This is the lid of a three-pole SF6 switch tank, and it also insulates the busbar terminals. Indoors and dusty; 40.5 kV, 185 kV impulse, 567 mm of creepage from terminal to the joint's bolts. 600 a year.

Datum is the flat joint with the lower shell, at the middle pole. The seal there runs 137 mm either side of the centreline and round ends centred at ±450 mm. Warm gas at 1.2 bar acts on 0.306 m². Thirty-two M6 bolts close the joint: twelve a side at 88 mm pitch, 150 mm out; four at ±569/±120; four at ±590/±54.5. Two 6 mm dowels stand 150 mm out, at 0 on one side and 6 mm on the other.

Three upright conductors, 350 mm apart, reach from 75 to 274 mm up; shanks 26 mm, upper ends 32 mm, lower ends 28 mm. The shaft lies 42 mm below the joint. Its blades, 35 mm wide, stand upright when closed and sweep 107 mm radius through 120°: their upper ends swing forward, their lower ends rise behind to 30° above level. Its 125 mm wheels, at ±175 mm, need upper seats with 0.5 mm clearance. An earthed contact stands behind each pole.

Resin can be lid and insulator at once, so dome, bushings and rim are one epoxy casting, made by pressure gelation round the three conductors.

The dome is half an ellipse, 280 mm wide and 114 mm high, with a 12 mm wall. Three encircling ribs, four fins and lower cross ribs stiffen it without a thicker wall.

Gas lifts it with 0.12 × 306,000 = 37 kN, or 1.15 kN a bolt. The rim is 17 mm thick and blends into the dome with a 4 mm radius. Scallops over the side bolts give spanner room.

Each bushing has seven sheds, alternately 57 and 39.5 mm in radius on a 25 mm core. They add about 335 mm to the 300 mm or so of plain surface. The core leaves 12 mm of resin over the shank.

Inside, partitions separate the poles and are cut to 126 mm diameter as wheel seats. A screen hangs between each upper contact and its earth contact. These walls have 1° of draft, so the core draws downward. The offset dowel hole lets the lid fit one way only.

The part in build123d (millimetres):

```python
"""Upper shell. z = 0 is the shaft's axis, 42 mm below the joint; x runs along the shaft, and +y is behind."""

from functools import cache
from math import dist, radians, sqrt, tan
from build123d import *

POLE_PITCH = 350
POLES = (-POLE_PITCH, 0, POLE_PITCH)
BETWEEN_POLES = (-POLE_PITCH / 2, POLE_PITCH / 2)
JOINT_H = 42  # where the shells meet
TOP_H = 316
END_X = 450  # centres of the tank's round ends
WALL = 12
CORE_DRAFT = 1  # degrees, inside the shells
INNER_ROOT = 3  # radius at the foot of inner walls and bosses
DOME_R, DOME_RISE = 140, 114
RIM_R, RIM_T = 148, 17
RIM_BLEND, RIM_EDGE = 5, 1
RIM_H = JOINT_H + RIM_T
RIBS = ((143, 85.5), (137, 109), (110, 134))  # radius and underside
RIB_T, RIB_EDGE = 4.5, 2
RIB_SLOPE = 9.5  # degrees
RIB_ROOT, RIB_BLEND, CROWN_BLEND = 3, 10, 120
FIN_XS = (175, 452)
FIN_HALF, FIN_H, FIN_T = 96, 241.5, 5
FIN_CORNER, FIN_ROOT = 50, 4
FIN_CROWN, FIN_DRAFT = 3, 0.5  # degrees
ARCH_XS = (117, 233)
ARCH_R, ARCH_H, ARCH_T = 126, 186.5, 5
ARCH_EDGE = 2.2
BAND_RISE, BAND_T = 9, 7  # low ribs under the inner fins
PARTITION_H, PARTITION_T = 44, 8  # lower edge of the wall between two poles
SCREEN_Y, SCREEN_H = 44, 54  # between upper and earth contact
SCREEN_L, SCREEN_T = 130, 5
SHEDS, SHED_PITCH = 7, 17.5
SHED_RS = (57, 39.5)  # large and small in turn
SHED_T, SHED_ROOT = 3, 3
SHED_SLOPE, HEAD_SHED_SLOPE = 3, 15  # degrees
UPPER_CORE_R = 25
UPPER_CAP_RS = (30, 32.5)
UPPER_CAP_L = 29
UPPER_CAP_EDGE = 9
UPPER_FLARE = 11
UPPER_SKIRT = (19, 10)  # the upper bushings' foot spreads at 45 degrees: its height and its blend
UPPER_PROUD = 8.5
BOLTS_A_SIDE, BOLT_PITCH, BOLT_Y = 12, 88, 150
CORNER_BOLT = (569, 120)
SIDE_BOLTS = [((k - (BOLTS_A_SIDE - 1) / 2) * BOLT_PITCH, s * BOLT_Y) for s in (-1, 1) for k in range(BOLTS_A_SIDE)]
CORNER_BOLTS = [(e * CORNER_BOLT[0], s * CORNER_BOLT[1]) for s in (-1, 1) for e in (-1, 1)]
END_BOLT_PITCH, END_BOSS_R = 109, 8  # two bolts hold each round end shut; at this pitch a socket passes between the lower shell's bosses
END_BOLT = (END_X + sqrt(BOLT_Y**2 - (END_BOLT_PITCH / 2)**2), END_BOLT_PITCH / 2)
END_BOLTS = [(e * END_BOLT[0], s * END_BOLT[1]) for s in (-1, 1) for e in (-1, 1)]
BOLTS = sorted(SIDE_BOLTS + CORNER_BOLTS, key=lambda p: (p[1] > 0, p[0])) + END_BOLTS
BOSS_R, CORNER_BOSS_R, DOWEL_BOSS_R = 14, 18, 8
SCALLOP_R, SCALLOP_L = 16, 24  # spanner room
RIM_ROOT = 4
SCALLOP_ROOT = 8
RIM_TOE = 1.5  # radius of the rim's lower edge, so that the bosses don't pry on their tips
DOWEL_D, DOWEL_L = 6, 12
DOWELS = [(0, -BOLT_Y), (DOWEL_D, BOLT_Y)]  # one is off centre: turned end for end, the dome stands on both
DOWEL_SUNK, DOWEL_HOLE_D = 5, 6.2
UPPER_END_D = 32
UPPER_END_L, UPPER_SHANK_D = 32, 26
SHANK_BLEND = 3
UPPER_THREAD = (10, 25)
UPPER_SEAT_H = 117
LAP_L = 24
HEEL_D = 28
GUIDE_RING = (120, 125, 5.6)  # ISO 10766, on a wheel between two poles: bore, outside, width
STEADY_D = GUIDE_RING[1] + 1  # seats in the partitions here and in the lower shell's ridges; they take the 1.4 kN with which an earth fault pushes a pole's blades aside
PITCH = {4: 0.7, 6: 1, 8: 1.25, 10: 1.5}
CLEAR = {4: 4.5, 6: 6.6, 8: 9}
TAP_DRILL = {4: 3.3, 6: 5, 8: 6.8, 10: 8.5}
DRILL_POINT = 118  # degrees
TAP_RUNOUT = 3  # pitches drilled beyond a blind thread
MOUTH = 0.3  # chamfer of a hole


def outline(points, plane=Plane.XY):
    """A closed sketch through (u, v) or (u, v, corner radius)."""
    with BuildSketch(plane) as sketch:
        with BuildLine():
            Polyline(*[p[:2] for p in points], close=True)
        make_face()
        for radius in sorted({p[2] for p in points if len(p) == 3}):
            corners = [p[:2] for p in points if p[2:] == (radius,)]
            fillet([v for v in sketch.vertices() if any(dist((v.X, v.Y), p) < 0.01 for p in corners)], radius)
    return sketch.sketch


def half_section(*points):
    """The section of a round piece, as (radius, z), to revolve about Z."""
    return outline(points, Plane.XZ)


def both(places):
    return [side * place for place in places for side in (-1, 1)]


def drill_tip(d):
    return d / 2 / tan(radians(DRILL_POINT / 2))


@cache
def drilled(d, depth):
    """A blind hole from z = 0 downward, with the drill's point below it."""
    with BuildPart() as part:
        revolve(half_section((0, 0), (d / 2, 0), (d / 2, -depth), (0, -depth - drill_tip(d))), Axis.Z)
    return part.part


@cache
def tapped(size, depth):
    """A blind tapped hole from z = 0 downward, with its chamfer and core hole."""
    with BuildPart() as part:
        revolve(half_section((0, 0), (size / 2 + MOUTH, 0), (size / 2, -MOUTH), (size / 2, -depth), (0, -depth)), Axis.Z)
        add(drilled(TAP_DRILL[size], depth + TAP_RUNOUT * PITCH[size]))
    return part.part


ON_BASE = (Align.CENTER, Align.CENTER, Align.MIN)


def up(x, y, h, turn=0):
    return Location((x, y, h), (0, 0, turn))


def rearward(x, y=0, h=0):
    """The piece's z points to +x, its y up."""
    return Plane((x, y, h), x_dir=(0, 1, 0), z_dir=(1, 0, 0)).location


UPPER_CONDUCTORS_AT = [up(x, 0, UPPER_SEAT_H) for x in POLES]


@cache
def make_upper_conductor(solid=False):
    """Its inner end is z = 0, and is halved for the contact's tang. The knurled shank keys it in the resin."""
    length, end, shank = TOP_H - UPPER_SEAT_H, UPPER_END_D / 2, UPPER_SHANK_D / 2
    neck = UPPER_END_L + 2 * (end - shank)
    with BuildPart() as part:
        revolve(half_section((0, 0), (HEEL_D / 2, 0, 1), (HEEL_D / 2, UPPER_END_L, SHANK_BLEND), (shank, neck, SHANK_BLEND), (shank, length - neck, SHANK_BLEND),
                             (end, length - UPPER_END_L, SHANK_BLEND), (end, length), (0, length)), Axis.Z)
        chamfer(part.faces().sort_by(Axis.Z)[-1].edges(), 0.5)
        if not solid:
            with Locations((0, 0, length)):  # busbar face, ISO M10
                add(tapped(*UPPER_THREAD), mode=Mode.SUBTRACT)
            Box(HEEL_D, 2 * HEEL_D, LAP_L, align=(Align.MIN, Align.CENTER, Align.MIN), mode=Mode.SUBTRACT)
            with Locations(rearward(0, 0, LAP_L / 2)):  # ISO M8
                Hole(8 / 2)
    return part.part


def oval(section):
    """The tank's form: a half section (y, height) run along both sides and round both ends."""
    with BuildPart() as part:
        with BuildSketch(Plane.YZ):
            add(section)
            mirror(about=Plane.YZ)
        extrude(amount=END_X, both=True)
        for end in (-1, 1):
            with BuildSketch(Plane((end * END_X, 0, 0), x_dir=(0, -end, 0), z_dir=(-end, 0, 0))):
                add(section)
            revolve(axis=Axis((end * END_X, 0, 0), (0, 0, 1)), revolution_arc=180)
    return part.part


def dome_section(grown=0):
    with BuildSketch() as sketch:
        with Locations((0, JOINT_H)):
            Ellipse(DOME_R + grown, DOME_RISE + grown)
            Rectangle(2 * DOME_R, 2 * DOME_RISE, align=(Align.MIN, Align.MIN), mode=Mode.INTERSECT)
    return sketch.sketch


def bushing(core, cap, cap_l, cap_edge, length, skirt=None):
    """Seven sheds, large and small in turn, under a tapered cap; the cap's face is z = 0, the shell below."""
    half, tip, (face, neck) = SHED_T / 2, SHED_T / 2 - 0.1, cap
    points = [(0, 0), (face, 0, cap_edge)]
    for k in range(SHEDS):
        r, z = SHED_RS[k % 2], -cap_l - k * SHED_PITCH
        root = half + (r - core) * tan(radians(SHED_SLOPE))
        above = (core, z + root, SHED_ROOT) if k else (neck, z + half + (r - neck) * tan(radians(HEAD_SHED_SLOPE)), cap_edge)
        points += [above, (r, z + half, tip), (r, z - half, tip), (core, z - (root if k else half), SHED_ROOT)]
    points += [(core, skirt[0] - length, skirt[1]), (core + skirt[0], -length)] if skirt else [(core, -length)]
    with BuildPart() as part:
        revolve(half_section(*points, (0, -length)), Axis.Z)
    return part.part


def fin(edge, tip_h, thick):
    """A barrier across the tank, its edge given as (y, height, corner radius). Its faces fall away from the mould's parting at y = 0."""
    half_w, root_h = edge[0]
    with BuildPart() as part:
        extrude(outline([(0, root_h), *edge, (0, tip_h)], Plane.YZ), amount=thick / 2 + half_w * tan(radians(FIN_DRAFT)), both=True)
        draft(part.faces().filter_by(Plane.YZ), Plane.ZX, FIN_DRAFT)
        fillet([e for e in part.edges() if abs(e.center().X) > 1 and e.center().Y > 1 and abs(e.center().Z - root_h) > 1], thick / 2 - 0.5)
        mirror(about=Plane.XZ)
    return part.part


def arch(foot_h):
    """A round rib across the dome, standing on one of the encircling ribs."""
    with BuildPart() as part:
        with BuildSketch(Plane.YZ), Locations((0, ARCH_H - ARCH_R)):
            Circle(ARCH_R)
        extrude(amount=ARCH_T / 2, both=True)
        split(bisect_by=Plane.XY.offset(foot_h))
        fillet([e for e in part.edges() if e.geom_type != GeomType.LINE], ARCH_EDGE)
    return part.part


def band(foot_h, head_h):
    """A low rib that follows the dome between two of the encircling ribs."""
    with BuildPart() as part:
        with BuildSketch(Plane.YZ), Locations((0, JOINT_H)):
            Ellipse(DOME_R + BAND_RISE, DOME_RISE + BAND_RISE)
        extrude(amount=BAND_T / 2, both=True)
        split(bisect_by=Plane.XY.offset(foot_h))
        fillet([e for e in part.edges() if e.geom_type != GeomType.LINE], BAND_T / 2 - 0.5)
        split(bisect_by=Plane.XY.offset(head_h), keep=Keep.BOTTOM)
    return part.part


@cache
def scallop():
    """Spanner room over a washer's seat, which is z = 0."""
    with BuildPart() as part:
        Cylinder(SCALLOP_R, SCALLOP_L, align=ON_BASE)
        fillet(part.faces().sort_by(Axis.Z)[0].edges(), SCALLOP_ROOT)
    return part.part


def hanging_wall(length, thick, edge_h):
    """A wall along x that hangs in the dome: thinnest at its lower edge, and rounded there."""
    with BuildPart() as part:
        with BuildSketch(Plane.XY.offset(edge_h)):
            SlotOverall(length, thick)
        extrude(amount=JOINT_H + DOME_RISE - edge_h, taper=-CORE_DRAFT)
        fillet(part.faces().sort_by(Axis.Z)[0].edges(), thick / 2 - 0.5)
    return part.part


def upper_room():
    """The gas space in the dome: the core that draws downward."""
    with BuildPart() as partition:  # with the upper seat of the shaft's wheel
        add(hanging_wall(2 * DOME_R, PARTITION_T, PARTITION_H))
        Cylinder(STEADY_D / 2, 2 * PARTITION_T, rotation=(90, 0, 0), mode=Mode.SUBTRACT)
    screen = hanging_wall(SCREEN_L, SCREEN_T, SCREEN_H)
    with BuildPart() as part:
        add(oval(dome_section(-WALL)))
        with Locations(*[up(x, 0, 0, 90) for x in BETWEEN_POLES]):
            add(partition.part, mode=Mode.SUBTRACT)
        fillet(part.edges(Select.NEW), INNER_ROOT)
        with Locations(*[(x, SCREEN_Y, 0) for x in POLES]):
            add(screen, mode=Mode.SUBTRACT)
        fillet(part.edges(Select.NEW), INNER_ROOT)
    return part.part


def ribbed_section():
    """Half the dome with its three ribs, blended into it above and below, and the root of its rim."""
    with BuildSketch() as sketch:
        add(dome_section())
        for r, h in RIBS:
            inner = r / 2 - WALL
            crest = h + RIB_T + (r - inner) * tan(radians(RIB_SLOPE))
            add(outline([(0, h), (r, h, RIB_EDGE), (r, h + RIB_T, RIB_EDGE), (inner, crest), (0, crest)]))
        roots = sketch.edges().filter_by(GeomType.ELLIPSE).vertices().sort_by(Axis.Y)[1:-1]
        for corners, radius in ((roots[::2], RIB_ROOT), (roots[1:-1:2], RIB_BLEND), (roots[-1:], CROWN_BLEND)):
            fillet([sketch.vertices().sort_by_distance(corner)[0] for corner in corners], radius)
        with Locations((0, JOINT_H)):
            Rectangle(DOME_R + RIM_ROOT, RIM_T, align=(Align.MIN, Align.MIN))
        fillet(sketch.vertices().sort_by_distance((DOME_R - WALL, RIM_H))[0], RIM_ROOT)
    return sketch.sketch


def upper_rim():
    """The scalloped flange, with a boss for each bolt and dowel."""
    with BuildPart() as part:
        with BuildSketch(Plane.XY.offset(JOINT_H)):
            SlotCenterToCenter(2 * END_X, 2 * RIM_R)
            for places, r in ((SIDE_BOLTS, BOSS_R), (CORNER_BOLTS, CORNER_BOSS_R), (DOWELS, DOWEL_BOSS_R)):
                with Locations(*[(x, y / 2) for x, y in places]):
                    SlotCenterToCenter(places[-1][1], 2 * r, rotation=90)
            RectangleRounded(2 * (END_BOLT[0] + END_BOSS_R), 2 * (END_BOLT[1] + END_BOSS_R), END_BOSS_R)
            offset(amount=RIM_BLEND)  # out and in again blends the bosses into the rim
            offset(amount=-RIM_BLEND)
            with Locations(*BOLTS):
                Circle(CLEAR[6] / 2, mode=Mode.SUBTRACT)
        extrude(amount=RIM_T)
        fillet(part.faces().sort_by(Axis.Z)[-1].outer_wire().edges(), RIM_EDGE)
        fillet(part.faces().sort_by(Axis.Z)[0].outer_wire().edges(), RIM_TOE)
        with Locations(*[(x, y, JOINT_H) for x, y in DOWELS]):
            Cylinder(DOWEL_HOLE_D / 2, DOWEL_L - DOWEL_SUNK + 0.5, align=ON_BASE, mode=Mode.SUBTRACT)
    return part.part


@cache
def make_upper_shell():
    (_, low_rib), (_, middle_rib), (_, top_rib) = RIBS
    fin_edge = ((FIN_HALF, top_rib + 1), (FIN_HALF, FIN_H - FIN_HALF * tan(radians(FIN_CROWN)), FIN_CORNER))
    with BuildPart() as part:
        add(oval(ribbed_section()))
        with Locations(*[(x, 0, 0) for x in both(FIN_XS)]):
            add(fin(fin_edge, FIN_H, FIN_T))
        fillet(part.edges(Select.NEW), FIN_ROOT)
        with Locations(*[(x, 0, 0) for x in both(ARCH_XS)]):
            add(arch(middle_rib + 1))
        roots = part.edges(Select.NEW)
        fillet([e for e in roots if e.center().Z > top_rib + RIB_T], FIN_ROOT)
        fillet([e for e in roots if e.center().Z < top_rib + RIB_T], RIB_ROOT)
        with Locations(*[(x, 0, 0) for x in BETWEEN_POLES]):
            add(band(low_rib + 1, top_rib + 1))
        fillet(part.edges(Select.NEW), RIB_ROOT)
        with Locations(*[(x, 0, TOP_H - UPPER_PROUD) for x in POLES]):
            add(bushing(UPPER_CORE_R, UPPER_CAP_RS, UPPER_CAP_L, UPPER_CAP_EDGE, TOP_H - UPPER_PROUD - JOINT_H - DOME_RISE + WALL, UPPER_SKIRT))
        fillet(part.edges(Select.NEW), UPPER_FLARE)
        with Locations(*[(x, y, RIM_H) for x, y in SIDE_BOLTS]):
            add(scallop(), mode=Mode.SUBTRACT)
        add(upper_rim())
        add(upper_room(), mode=Mode.SUBTRACT)
        with Locations(*UPPER_CONDUCTORS_AT):
            add(make_upper_conductor(solid=True), mode=Mode.SUBTRACT)
    return part.part


result = make_upper_shell()
```
